- Part of the fixed-side indexing head of a clamping station; it carries two bent fingers whose pads stand forward under the sheet.
- The second pad must come to rest 8 mm higher than the first when half a turn brings it up.
- Datum: the horizontal spindle's axis and its flange face. Flange 42 mm across; pilot 16 mm less 0.04 mm of play, 2 mm high, with the spindle's 8 mm bore through it; four M6 threads on a 30 mm circle at 45°, 7 mm deep; two 6 mm dowels on that circle, square to the fingers' line, 7 mm out.
- Both fingers are identical, 15 mm wide. Each has an M8 screw reaching 9 mm in, between two 5 mm dowels 14 mm away along the radius, 10 mm deep and kept in this part. The first finger's screw is 56 mm from the axis.
- Load: 800 N toward the axis, 46 mm in front of the finger's seat.
- Needed: 100 a year, for a dusty weld shop.

With identical fingers, the 8 mm has to come from the carrier. Its screws sit at 56 and 64 mm on opposite sides, and each lug ends 21 mm beyond its screw.

The pad's overhang bends the lug: 800 N × (46 + 6) mm = 42 N m about the middle of a 12 mm plate. The worst section is the inner dowel hole of the longer lug, 50 mm out. There the lug is 21 mm wide, less 5 mm for the hole, and sees 107 MPa. Plain C45 carries that without heat treatment.

The lugs taper from 30 mm at the axis to 15 mm at the tips, the fingers' width, so weight falls off where it costs turning effort. Radii of 12 mm blend them into a 78 mm disc.

The slots for the two flange dowels are long only square to the fingers' line, and leave centring to the pilot in that direction alone. Along the line the dowels fit closer than the pilot, so they place the carrier and take the 800 N across the joint: 400 N each, 14 MPa in shear. Slots and dowels together must lie true to the pilot within 0.02 mm, its play to a side. Screw heads are sunk 6.5 mm, just below the face. Milling makes all locating holes in one set-up.

CAD program (CadQuery, mm):

```python
"""Lower carrier. z is the spindle's axis and points back into the spindle: the flange face lies at z = -5, the fingers' seat at z = -17. The first finger is at -x."""

import math
import cadquery as cq

CLEAR = {3: 3.4, 4: 4.5, 5: 5.5, 6: 6.6, 8: 9, 10: 11, 12: 13.5}
SINK = {3: 6, 4: 8, 5: 10, 6: 11, 8: 14}  # counterbores
LEAD = 0.5  # lead-in chamfers
TIGHT = 0.02
DOWEL_SLIDE = 1  # a dowel's slot is so much longer than the dowel is thick
SPINDLE_BORE = 8
FLANGE_Z = -5
PILOT_D = 16
PILOT_H = 2
FLANGE_PCD = 30
FLANGE_SCREWS = [(FLANGE_PCD / 2 * math.cos(math.radians(a)), FLANGE_PCD / 2 * math.sin(math.radians(a))) for a in (45, 135, 225, 315)]
FLANGE_DOWELS = [(0, -FLANGE_PCD / 2), (0, FLANGE_PCD / 2)]
DISC_D, CARRIER_SEAT = 78, 5.5
CARRIER_SLOT_DEEP = 7.5
STEP = 8  # the second pair of contact pieces meets this much higher
BAR = 15
DOWEL_SPAN = 14
LOWER_T, LOWER_SCREW_R, LOWER_LUG_PAST = 12, 56, 21
LOWER_SCREWS = (-LOWER_SCREW_R, LOWER_SCREW_R + STEP)
SIDES = (-1, 1)

flange = cq.Workplane("XY", origin=(0, 0, FLANGE_Z))
seat = cq.Workplane(cq.Plane(origin=(0, 0, FLANGE_Z - LOWER_T), xDir=(1, 0, 0), normal=(0, 0, -1)))

# A disc with two lugs
up, down, y = LOWER_SCREWS[0] - LOWER_LUG_PAST, LOWER_SCREWS[1] + LOWER_LUG_PAST, BAR / 2
lugs = flange.polyline([(up, -y), (0, -BAR), (down, -y), (down, y), (0, BAR), (up, y)]).close().extrude(-LOWER_T)
part = (
    flange.circle(DISC_D / 2)
    .extrude(-LOWER_T)
    .union(lugs)
    .edges("|Z")
    .filter(lambda e: abs(math.hypot(e.Center().x, e.Center().y) - DISC_D / 2) < 0.01)
    .fillet(12)
)

# The spindle's pilot, with its lead-in
part = (
    part.copyWorkplane(flange)
    .pushPoints([(0, 0)])
    .cboreHole(SPINDLE_BORE + 1, PILOT_D, PILOT_H + 0.5)
    .faces(">Z")
    .edges(cq.selectors.RadiusNthSelector(0))
    .chamfer(LEAD)
)

# Four screws and two dowels
part = part.copyWorkplane(seat).pushPoints(FLANGE_SCREWS).cboreHole(CLEAR[6], SINK[6], LOWER_T - CARRIER_SEAT)
part = (
    part.copyWorkplane(flange)
    .pushPoints(FLANGE_DOWELS)  # the dowels clock it and place it along x; the pilot centres it along y
    .slot2D(6 + DOWEL_SLIDE, 6, 90)
    .cutBlind(-CARRIER_SLOT_DEEP)
)

# The fingers' screws and dowels
part = part.copyWorkplane(flange).pushPoints([(x, 0) for x in LOWER_SCREWS]).hole(8)
part = (
    part.copyWorkplane(flange)
    .pushPoints([(x + a * DOWEL_SPAN, 0) for x in LOWER_SCREWS for a in SIDES])
    .hole(5 - TIGHT)
)

result = part
```
